- The calf cover of a walking robot's right leg; 100 a year.
- Datum: knee centre; knee axis along x, +y to the back, z up.
- Shin frame: rear face at y = 12, with an M3 thread at (0, −198) and a clear passage at (0, −235). The passage leads to an M3 thread in the front shell.
- Front shell: meets at y = 0, up to 112 mm wide.
- Knee cover: begins at z = −57 on the leg's inner side.
- Ankle rods move inside; their screw heads reach x = ±49.
- The knee folds to 130°, which leaves 50° between thigh and shin. The thigh's back takes 27° of that.
- The ankle must stay free below z = −260.
- Wiped daily, and bumped by chair legs.

Folding decides the top of this shell. Of the 50° behind the bent knee, the thigh leaves 23°, so the calf is cut back along a plane 22.5° from the shin's axis. The cut starts 24 mm behind the axis at the upper edge and runs out through the back about 80 mm lower.

A bare cut leaves the calf open behind the knee: a hole about 80 mm high and up to 100 mm wide, with an ankle rod's end swinging to within 2.4 mm of it. A finger can be crushed there. So a 1.2 mm wall closes the hole, just inside the cut's plane. It clears the rod's end by 1.2 mm, and at its upper edge the shin frame by 0.5 mm. A hard push can bend it onto the rod's end, which then rubs, but the finger stays outside. The wall's upper edge is a trap of its own: past about 77° of bend the thigh's cut uncovers the calf's open top, and a finger hooked over the edge is crushed when the leg straightens, as the thigh's round end passes about 6 mm from it.

Thigh and calf also shut to about 1 mm at full fold, and would crush a hand between them. No cut cures that at 130°, so the wall behind the knee bears the yellow sign for crushing of hands (ISO 7010 W024), 50 mm high and painted on under clear lacquer, which stands the daily wiping. The leg is wiped only with the robot seated and switched off. A sign doesn't stop the knee: whether it may bend past 75°, let alone fold fully, and with full torque, while people are near is for the lead engineer to decide.

Inside, the rods' screw heads set the width. The shell is 112 mm across at its widest, with a 2 mm wall, and squarish in section so that it stays wide where the rods run.

Two screws on the centre line hold it. The upper one goes into the frame. The lower one passes through the frame into the front shell, and so clamps both shells with one screw.

The hem slants by 7° and ends between z = −249 and −256. Powder-printed PA12 suits 100 a year; it is sanded and painted.

The part in FreeCAD (millimetres):

```python
"""Right shin back shell."""

import math
import FreeCAD as App
import Part
from FreeCAD import Vector

CLEARANCE = {3: 3.4}
ANKLE_RADIUS = 12
WALL = 2
SEAM = 0.4
POST = 9
POST_FLOOR = 3
WELL = 6.2
SHIN_NOTCH = 22.5
SHIN_ROWS = [(-262, 48, 45, 55, 2.7), (-220, 52, 47, 56, 2.7), (-170, 56, 50, 57, 2.8), (-110, 56, 50, 57, 3.1), (-45, 54, 48, 55, 3.1), (0, 55, 55, 55, 3.2)]
SHIN_HEM, SHIN_HEM_SLANT = -249, 7
SHIN_TIE, SHIN_FIXING = -235, -198
Y = Vector(0, 1, 0)


def polar(radius, angle):
    return radius * math.cos(math.radians(angle)), radius * math.sin(math.radians(angle))


RIM = [360 * k / 32 for k in range(32)]


def rim(half, ahead, behind, fullness):
    """Points round a superellipse."""
    points = []
    for c, s in (polar(1, a) for a in RIM):
        scale = (abs(c) ** fullness + abs(s) ** fullness) ** (-1 / fullness)
        points.append((half * c * scale, (behind if s > 0 else ahead) * s * scale))
    return points


def closed_curve(points):
    curve = Part.BSplineCurve()
    curve.interpolate(Points=points, PeriodicFlag=True, Parameters=[float(k) for k in range(len(points) + 1)])
    return Part.Wire([curve.toShape()])


def even(rows, count):
    """Rows at even steps, on curves that pass through the given ones and never overshoot them."""
    steps = [math.hypot(b[0] - a[0], max(abs(v - u) for u, v in zip(a[1:-1], b[1:-1]))) for a, b in zip(rows, rows[1:])]
    rates = [[(v - u) / h for u, v in zip(a, b)] for a, b, h in zip(rows, rows[1:], steps)]
    slopes = [rates[0], *([2 * p * q / (p + q) if p * q > 0 else 0 for p, q in zip(a, b)] for a, b in zip(rates, rates[1:])), rates[-1]]
    out = []
    for i in range(count):
        s, k = i * sum(steps) / (count - 1), 0
        while k < len(steps) - 1 and s > steps[k]:
            s, k = s - steps[k], k + 1
        t, h = s / steps[k], steps[k]
        out.append([(1 + 2 * t) * (1 - t) ** 2 * a + t * (1 - t) ** 2 * h * p + t * t * (3 - 2 * t) * b + t * t * (t - 1) * h * q
                    for a, b, p, q in zip(rows[k], rows[k + 1], slopes[k], slopes[k + 1])])
    return out


def rings(rows, count):
    return [[Vector(u, v, row[0]) for u, v in rim(*row[1:])] for row in even(rows, count)]


def knee_rings(row, way):
    """Rings that close a limb with its own section, turned about the knee."""
    z, half, radius, _, n = row
    out = []
    for h in (radius * math.sin(math.radians(a)) for a in range(12, 85, 12)):
        wide, deep = half * (1 - (h / radius) ** n) ** (1 / n), math.sqrt(radius ** 2 - h ** 2)
        ring = []
        for c, s in (polar(1, a) for a in RIM):
            k = root(lambda k: abs(k * wide * c / half) ** n + (math.hypot(k * deep * s, h) / radius) ** n - 1, 0, 1.5)
            ring.append(Vector(k * wide * c, k * deep * s, z + way * h))
        out.append(ring)
    return out


def root(f, low, high):
    for _ in range(32):
        middle = (low + high) / 2
        low, high = (middle, high) if f(middle) * f(low) > 0 else (low, middle)
    return low


def flattened(ring, z):
    return [Vector(p.x, p.y, z) for p in ring]


def skin(grid):
    """The outer body through level rings of points, and the room inside its wall, open below and shut above."""
    inner = []
    for i, ring in enumerate(grid):
        before, after = grid[max(i - 1, 0)], grid[min(i + 1, len(grid) - 1)]
        normals = [(ring[(k + 1) % len(ring)] - ring[k - 1]).cross(after[k] - before[k]).normalize() for k in range(len(ring))]
        middle = Vector(0, 0, 0)
        for p in ring:
            middle = middle + p * (1 / len(ring))
        way = math.copysign(1, normals[0].dot(ring[0] - middle))
        inner.append([p - n * (way * WALL) for p, n in zip(ring, normals)])
    inner[0] = flattened(inner[0], grid[0][0].z)
    stop = grid[-1][0].z - WALL
    last = flattened(inner.pop(), stop)
    while max(p.z for p in inner[-1]) > stop - 0.1:
        last = flattened(inner.pop(), stop)
    inner.append(last)
    return tuple(Part.makeLoft([closed_curve(ring) for ring in g], True, False, False, 8) for g in (grid, inner))


def across(section):
    """A prism from side to side, from its section of y and z."""
    points = [Vector(-70, y, z) for y, z in section]
    return Part.Face(Part.makePolygon(points + points[:1])).extrude(Vector(140, 0, 0))


SHIN_BACK_SEATS = [Vector(0, ANKLE_RADIUS, z) for z in (SHIN_FIXING, SHIN_TIE)]
KNEE_COVER_Z = -57  # where the knee cover meets the back of the shin
KNEE_WALL = 1.2  # closes the cut behind the knee, and bears the painted warning sign


def knee_backing():
    """What stays solid behind the knee, so that the notch leaves a thin wall there."""
    slope, inset = math.tan(math.radians(SHIN_NOTCH)), KNEE_WALL / math.cos(math.radians(SHIN_NOTCH))
    return across([(-KNEE_COVER_Z * slope - inset, KNEE_COVER_Z), (70, -(70 + inset) / slope), (70, KNEE_COVER_Z)])


def back_region():
    """The space of the back shell, between the seam, the knee cover, the knee notch and the hem."""
    top, front = KNEE_COVER_Z - SEAM, SEAM / 2
    notch, hem = math.tan(math.radians(SHIN_NOTCH)), math.tan(math.radians(SHIN_HEM_SLANT))
    return across([(front, top), (-top * notch, top), (70, -70 / notch), (70, SHIN_HEM - 70 * hem), (front, SHIN_HEM - front * hem)])


def make_left_shin_back_shell():
    outer, room = skin(rings(SHIN_ROWS, 22) + knee_rings(SHIN_ROWS[-1], 1))
    posts = [Part.makeCylinder(POST / 2, 300, seat, Y) for seat in SHIN_BACK_SEATS]
    room = room.cut(knee_backing()).cut(posts)
    shell = outer.common(back_region()).cut(room)
    # a sunk seat for each screw whose post stands on a frame
    for seat in SHIN_BACK_SEATS:
        shell = shell.cut(Part.makeCylinder(WELL / 2, 150 - POST_FLOOR, seat + Y * POST_FLOOR, Y))
        shell = shell.cut(Part.makeCylinder(CLEARANCE[3] / 2, 150, seat - Y * 3, Y))
    return shell


piece = make_left_shin_back_shell()

result = piece.mirror(Vector(0, 0, 0), Vector(1, 0, 0))
Part.show(result)
```
